Inside the stand of a benchtop aspirator, behind the bottle, the bottle's air tube comes down and has to turn square into the vacuum regulator; this fitting makes the turn. Measured from the crossing of its two axes, the regulator's NPT 1/8 socket, 8 mm deep, has its mouth 18 mm away on the horizontal axis, while the PTFE tube, 10 mm outside and 8 mm inside, ends 17 mm away on the other axis, which leans 12° from the vertical; there an M14 x 1 nut, lying from 10 to 28 mm, closes a locking ring 7.5 mm long on the tube. The air inside is 400 to 700 mbar below the room and at worst 1 bar below, the clear bore must be at least 4 mm, spilt ethanol may reach the part, and 3,000 are needed a year.

The leg for the tube must end up at 12°, wherever the thread happens to tighten. A tapered thread with PTFE tape seals once it is wedged, and needs no fixed end to its turn. So the elbow is screwed in hand-tight, then one to two turns more, until it points the right way; it is never turned back, which would open the seal. Its thread is 10 mm long and enters by about 5.5 mm; the socket is 8 mm deep, which leaves 2.5 mm for this, and a whole turn takes only 0.94 mm.

ETFE isn't attacked by ethanol, and it is ductile enough to give a little as the taper wedges.

The tube is pushed over an 8.09 mm spigot until it meets a shoulder. The spigot is 9.5 mm long, 2 mm more than the locking ring, so it backs the tube under the whole ring; without it the ring would squash the tube. Its last 1.5 mm is tapered to lead the tube on.

The part is injection moulded in a mould split through both legs, with a core pin in each. Both bores narrow toward the corner so that the pins pull out, and the narrowest point is still about 5 mm.

The part in OpenSCAD (millimetres):

```openscad
// Elbow.

$fn = 96;

DRAFT = 1;                                                  // degrees, on moulded walls
LEAN = tan(DRAFT);
M14 = [14, 1];
NPT_TIP = 10;
NPT_TAPER = 1 / 16;
ADAPTER_L = 9;
NPT_L = 5.5;
TUBE_BORE = 8;
GRIP = 0.09;
ELBOW_X = 48;
ELBOW_D = 15;
ELBOW_SEAT = 17;
ELBOW_BORE = 5.8;
RING_H = 7.5;
OUTLET_X = 21;

ELBOW_REACH = ELBOW_X - OUTLET_X - ADAPTER_L + NPT_L;
spigot = TUBE_BORE / 2 + GRIP / 2;
top = ELBOW_SEAT + RING_H + 2;
eps = 0.01;

function unit(v) = v / norm(v);

// Arc of radius r in the convex corner p of a counterclockwise outline, between neighbours a and b.
function arc(a, p, b, r, n = 24) =
    let (
        c0 = [p.x, p.y],
        u = unit([a.x, a.y] - c0),
        v = unit([b.x, b.y] - c0),
        half = acos(u * v) / 2,
        centre = c0 + unit(u + v) * r / sin(half),
        s = c0 + u * r / tan(half) - centre,
        start = atan2(s.y, s.x),
        sweep = 180 - 2 * half
    )
    [for (i = [0:n]) centre + r * [cos(start + sweep * i / n), sin(start + sweep * i / n)]];

// Revolves the outline [radius, height] about Z; a third number rounds that corner.
module turned(points) {
    rotate_extrude()
        polygon([
            for (i = [0:len(points) - 1])
                let (p = points[i])
                each len(p) > 2 ? arc(points[i - 1], p, points[i + 1], p[2]) : [p]
        ]);
}

// A round hole about Z that is d across at its mouth z0 and narrows toward z1.
module drafted(d, z0, z1) {
    mouth = z0 + sign(z0 - z1) * eps;
    turned([[0, mouth], [d / 2, mouth], [d / 2, z0],
            [d / 2 - LEAN * abs(z1 - z0), z1], [0, z1]]);
}

module barrel() {
    turned([[0, -ELBOW_D / 2], [ELBOW_D / 2, -ELBOW_D / 2, 2], [ELBOW_D / 2, 13, 1.5],
            [(NPT_TIP + NPT_TAPER * (ELBOW_REACH - 13.5)) / 2, 13.5],
            [NPT_TIP / 2, ELBOW_REACH], [0, ELBOW_REACH]]);
}

// NPT 1/8 toward -x, M14 x 1 and a spigot for the tube along +z, which in use leans 12 degrees from the vertical
module elbow() {
    difference() {
        union() {
            turned([[0, 0], [6.6, 0], [6.6, 9], [M14[0] / 2, 9], [M14[0] / 2, ELBOW_SEAT],
                    [spigot, ELBOW_SEAT], [spigot, top - 1.5], [spigot - 0.2, top], [0, top]]);
            rotate([0, -90, 0]) barrel();
        }
        drafted(5.9, top, 0);
        translate([-ELBOW_REACH, 0, 0])
            rotate([0, 90, 0])
                turned([[0, -eps], [ELBOW_BORE / 2, -eps], [ELBOW_BORE / 2, 0],
                        [ELBOW_BORE / 2 - 0.25, ELBOW_REACH + 4], [0, ELBOW_REACH + 4]]);
    }
}

elbow();
```
